Design the left ear of a toy puppy. It hangs from the side of a hard hollow head whose front and back halves close on each other, and children will pull at it.

- The head leaves a slot of 6.2 mm (across) by 3.8 mm (front to back) at its seam. The slot rises outward at 30° to the horizontal.
- A dowel of 2.45 mm crosses the slot from front to back and is held at both ends. The slot runs on 5 mm inward of the dowel's axis; the head's skin lies about 4 mm outward of it.
- The ear goes on the dowel before the head is closed.
- Pull: 90 N in any direction, without coming off.
- It should hang down beside the cheek like a folded ear, feel soft, and spring back after a drop.
- One colour; 200,000 a year.

Softness and a 90 N pull point to a TPE moulding that is held by shape, since glue on TPE can't be trusted.

The ear ends in a tab, 6 by 3.6 mm at its root, that tapers inward and fills the slot with 0.1 to 0.2 mm a side. A 2.5 mm hole lets the dowel through. Beside the hole about 11.6 mm² is left, so 90 N gives some 8 MPa. The tab runs on 4.2 mm past the dowel's axis, which leaves almost 3 mm of material to resist tearing out. The grade must be a strong one, and the pull needs a test.

Outside, the ear hangs about 27 mm from top to tip, splayed by the slot's 30°. It thins toward the tip, and a broad hollow in the outer face makes the fold. The mould parts along the ear's edge, and a side pin forms the hole.

The part in build123d (millimetres):

```python
"""Left ear."""

from collections import namedtuple
from functools import cache
from math import cos, degrees, pi, radians, sin, sqrt, tan
from build123d import *

Row = namedtuple("Row", "y0 z0 y1 z1 thick full keel toes x0 x1 egg fold", defaults=(2, 0, 0, 0, 0, 0, 0))
DRAFT = 1
RIB_DRAFT = 0.6
GLUE = 0.05
GAP = 0.3
SKIRT = 1  # only for half bodies; the ear is a whole one
TOE_GROOVES = (122, 152)
EAR_DOWEL_D = 2.4
EAR = [Row(0.4, -18.6, 1.9, -19, 1, x0=11, x1=12.1), Row(-5.1, -14.8, 2.7, -14.7, 1.3, x0=12.2, x1=12.9), Row(-9.8, -11, 4.3, -10.4, 1.7, x0=11.7, x1=14.3),
       Row(-9, -6.2, 4.7, -6.2, 2, x0=12.7, x1=16.8), Row(-5.4, -2.5, 4, -2.4, 2.3, x0=15.7, x1=19.4, egg=0.1),
       Row(-8.5, 0.5, 2.4, 1.2, 3.2, x0=16.1, x1=20.1, egg=0.3), Row(-12.4, 4, 5, 4.7, 3.9, x0=15.2, x1=18.2, egg=0.5, fold=0.5),
       Row(-8.8, 7.7, 7, 8, 3.3, x0=13, x1=14.9, egg=0.5, fold=0.9)]
EAR_ENDS, EAR_CAMBER, EAR_SPLAY = ((2, 0, 0), (3.4, 0.62, 0)), 0.3, 30
EAR_ROOT, EAR_TAB, EAR_TAB_SPAN = (10, 3.5), (6, 3.6), (5.8, 16.7)  # (out, up), (wide, thick), (from, to) as the ear lies; for a pull of 90 N
X, Y, Z = Vector(1, 0, 0), Vector(0, 1, 0), Vector(0, 0, 1)
FAR = 120


def peg(at, way, d, length, draft=DRAFT):
    """A round boss or hole, d across at its start, that narrows by its draft."""
    plane, end = Plane(origin=at, z_dir=way), d / 2 - length * tan(radians(draft))
    return Solid.make_cone(d / 2, end, length, plane) if draft else Solid.make_cylinder(d / 2, length, plane)


def beyond(at, way):
    """All that lies on one side of a plane."""
    return Solid.make_cylinder(FAR, FAR, Plane(origin=at, z_dir=way))


def loft_rings(rings, closed=True):
    """A smooth solid through rings of points; open rings are shut by a line. The two end rings are laid flat."""
    wires = []
    for k, ring in enumerate(rings):
        if k in (0, len(rings) - 1):
            middle = sum(ring, Vector()) / len(ring)
            normal = sum(((a - middle).cross(b - middle) for a, b in zip(ring, ring[1:] + ring[:1])), Vector()).normalized()
            ring = [p - normal * (p - middle).dot(normal) for p in ring]
        curve = Edge.make_spline(ring, periodic=closed, parameters=list(range(len(ring) + closed)), tol=1e-7)
        wires.append(Wire([curve] if closed else [curve, Edge.make_line(ring[-1], ring[0])]))
    return Solid.make_loft(wires)


def fair(rows, u, degree=3):
    """The row at u (0 to 1) on the B-spline that has these rows as its control points."""
    spans = len(rows) - degree
    k = min(int(u * spans), spans - 1)
    knot = lambda i: min(max(i - degree, 0), spans) / spans
    points = [list(r) for r in rows[k:k + degree + 1]]
    for level in range(1, degree + 1):
        for j in range(degree, level - 1, -1):
            t = (u - knot(j + k)) / (knot(j + k + 1 + degree - level) - knot(j + k))
            points[j] = [a + (b - a) * t for a, b in zip(points[j - 1], points[j])]
    return Row(*points[-1])


def flow(rows, ends, half=False, inset=0, degree=3, camber=0, rake=0, stations=30, count=24):
    """A loft through the faired rows. ends: (depth, share of width left, share of thickness left) rounds each end.
    half: only the +x side; inset: the wall's inside; camber: more swell outward than inward; rake: draft for a flat first end."""
    middle = lambda r: Vector(r.x0 + r.x1, r.y0 + r.y1, r.z0 + r.z1) / 2

    @cache
    def section(u):
        row, wide, thick = fair(rows, u, degree), 1, 1
        for end, (depth, width_left, thick_left) in zip((rows[0], rows[-1]), ends):
            arc = sqrt(1 - max(1 - (middle(row) - middle(end)).length / depth, 0) ** 2)
            wide, thick = wide * (width_left + (1 - width_left) * arc), thick * (thick_left + (1 - thick_left) * arc)
        return row, middle(row), Vector(row.x1 - row.x0, row.y1 - row.y0, row.z1 - row.z0) * wide / 2, (row.thick + half * SKIRT) * thick

    def spot(u, a):
        row, centre, across, thick = section(u)
        full = row.full + row.keel * sin(a / 2) ** 4
        r = (abs(cos(a)) ** full + abs(sin(a)) ** full) ** (-1 / full)
        r *= 1 - row.toes * sum(2 ** -(((degrees(a) - groove) / 7) ** 2) for groove in TOE_GROOVES)
        c, s = r * cos(a), r * sin(a)
        swell = thick * (s * (1 - row.egg * c) + camber * s * s - row.fold * max(s, 0) ** 6)
        return centre + across * c * (1 - 0.03 * half * s) + X * (swell - half * SKIRT) + Z * swell * rake

    def normal(u, a):
        return (spot(u, a + 0.05) - spot(u, a - 0.05)).cross(spot(u + 2e-5, a) - spot(u - 2e-5, a)).normalized()

    inward = -inset if normal(0.5, pi / 2).X > 0 else inset
    along = [(1 - cos(pi * (k + 0.4) / (stations - 0.2))) / 2 for k in range(stations)]
    around = [pi * k / count for k in range(count + 1)] if half else [2 * pi * k / count - pi / 2 for k in range(count)]
    return loft_rings([[spot(u, a) + normal(u, a) * inward if inset else spot(u, a) for a in around] for u in along], closed=not half)


@cache
def make_left_ear():
    """x points out of the head along the slot, so the ear is drawn without the slot's 30° rise.
    A dowel of the head's back passes through the tab along y, at x = 10 and z = 3.5."""
    (out, up), (wide, thick), (inner, outer) = EAR_ROOT, EAR_TAB, EAR_TAB_SPAN
    with BuildPart() as part:
        with BuildSketch(Plane.YZ.offset(outer)):
            with Locations((0, up)):
                Rectangle(thick, wide)
        extrude(amount=inner - outer, taper=RIB_DRAFT)
        add(beyond((outer - GAP, 0, up), X.rotate(Axis.Y, -EAR_SPLAY)), mode=Mode.SUBTRACT)
        add(flow(EAR, EAR_ENDS, degree=7, camber=EAR_CAMBER, stations=26))
        add(peg((out, -thick, up), Y, EAR_DOWEL_D + 2 * GLUE, 2 * thick, 0), mode=Mode.SUBTRACT)
    return part.part


result = make_left_ear()
```
